Shaft for a stepper motor, 100,000 a year. Positions run from the mounting flange, forward positive.

- Front end at +24, rear end at −54. Both carry 5 mm parts (pulley, hand knob) and must be round, +0/−0.013.
- Two ball bearings with 5 mm bores, at −2.5 to −7.5 and −30.5 to −35.5. They are pushed on from the ends, against loose rings that rest on the cores and carry the thrust: 2.5 mm of them in front, 1.5 mm behind.
- Two toothed steel cores with 5 H7 bores, at −10 to −19 and −20 to −29, which must not slip or creep. A ring magnet with a 5.2 mm hole sits between them, magnetised along the shaft. The shaft must not give its flux a short way round.
- Loads: 22 N across the front tip, 10 N along, 0.30 Nm of torque.

The rotor runs with 0.07 mm of air, so bending matters.

Bearings, cores, pulley and knob all have 5 mm bores, so the shaft is one diameter, 78 mm long and ground to h5 from end to end. Steps would need separate grinding and add nothing.

Only the cores must grip. Where they sit, a straight knurl 19 mm long rises to 5.04 mm over its 20 ridges. Its ends ramp up over 0.3 mm to lead the cores on. The grooves take up the flattened crests, so the bores don't yield. The magnet's 5.2 mm hole passes over it freely. The bearings stop short of it.

Stainless 303 is practically non-magnetic and turns well. Across the tip, 22 N × 29 mm to the front bearing's centre gives 638 Nmm, or 52 MPa, far below its yield. Between the bearings the shaft bows about 0.005 mm, which the 0.07 mm gap allows.

Both ends have 0.5 mm chamfers, so bearings and pulley start easily.

The model, in build123d:

```python
"""Shaft. z = 0 at its rear tip, 54 behind the mounting flange; +z points forward."""

import math
from build123d import *

BELL_L = 8
SHEET = 0.5
STATOR_SHEETS = 46
STACK_L = STATOR_SHEETS * SHEET
STACK_FRONT = -BELL_L
STACK_REAR = STACK_FRONT - STACK_L
REAR_FACE = STACK_REAR - BELL_L
CORE_SHEETS = 18
CORE_L = CORE_SHEETS * SHEET
MAGNET_T = 1
ROTOR_MID, ROTOR_L = (STACK_FRONT + STACK_REAR) / 2, 2 * CORE_L + MAGNET_T
SHAFT_D, SHAFT_FRONT, SHAFT_CHAMFER = 5, 24, 0.5  # NEMA 17 shaft, ground h5 from end to end, which is also the bearings' seat
SHAFT_REAR = 15
SHAFT_L = SHAFT_FRONT - REAR_FACE + SHAFT_REAR
SHAFT_MID = SHAFT_REAR + ROTOR_MID - REAR_FACE  # from the rear tip to the magnet
KNURL_D, KNURL_L, KNURL_RAMP = 5.04, ROTOR_L, 0.3  # over the crests of a straight knurl: about 2 kN presses a core on, and it holds 5 N m
KNURL_RIDGES, KNURL_CREST, KNURL_DEEP = 20, 0.05, 0.12  # the crests flatten into the grooves, so the bores don't yield


def polar(radius, angle):
    return radius * math.cos(math.radians(angle)), radius * math.sin(math.radians(angle))


UP = (Align.CENTER, Align.CENTER, Align.MIN)

land, crest = SHAFT_D / 2, KNURL_D / 2
flank = 180 / KNURL_RIDGES - math.degrees(KNURL_CREST / KNURL_D)
with BuildPart() as shaft:
    Cylinder(land, SHAFT_L, align=UP)
    chamfer(shaft.edges().filter_by(GeomType.CIRCLE), SHAFT_CHAMFER)
    with BuildSketch(Plane.XZ):  # the knurl's ends ramp up, and lead the cores on
        with Locations((0, SHAFT_MID)):
            end = [(0, KNURL_L / 2), (land, KNURL_L / 2), (crest, KNURL_L / 2 - KNURL_RAMP)]
            Polygon(*[(r, -z) for r, z in end], *reversed(end), align=None)
    revolve(axis=Axis.Z)
    with BuildSketch(Plane.XY.offset(SHAFT_MID)):
        with PolarLocations(0, KNURL_RIDGES):
            Polygon((crest - KNURL_DEEP, 0), polar(crest, -flank), (crest + KNURL_DEEP, 0), polar(crest, flank), align=None)
    extrude(amount=KNURL_L / 2, both=True, mode=Mode.SUBTRACT)

result = shaft.part
```
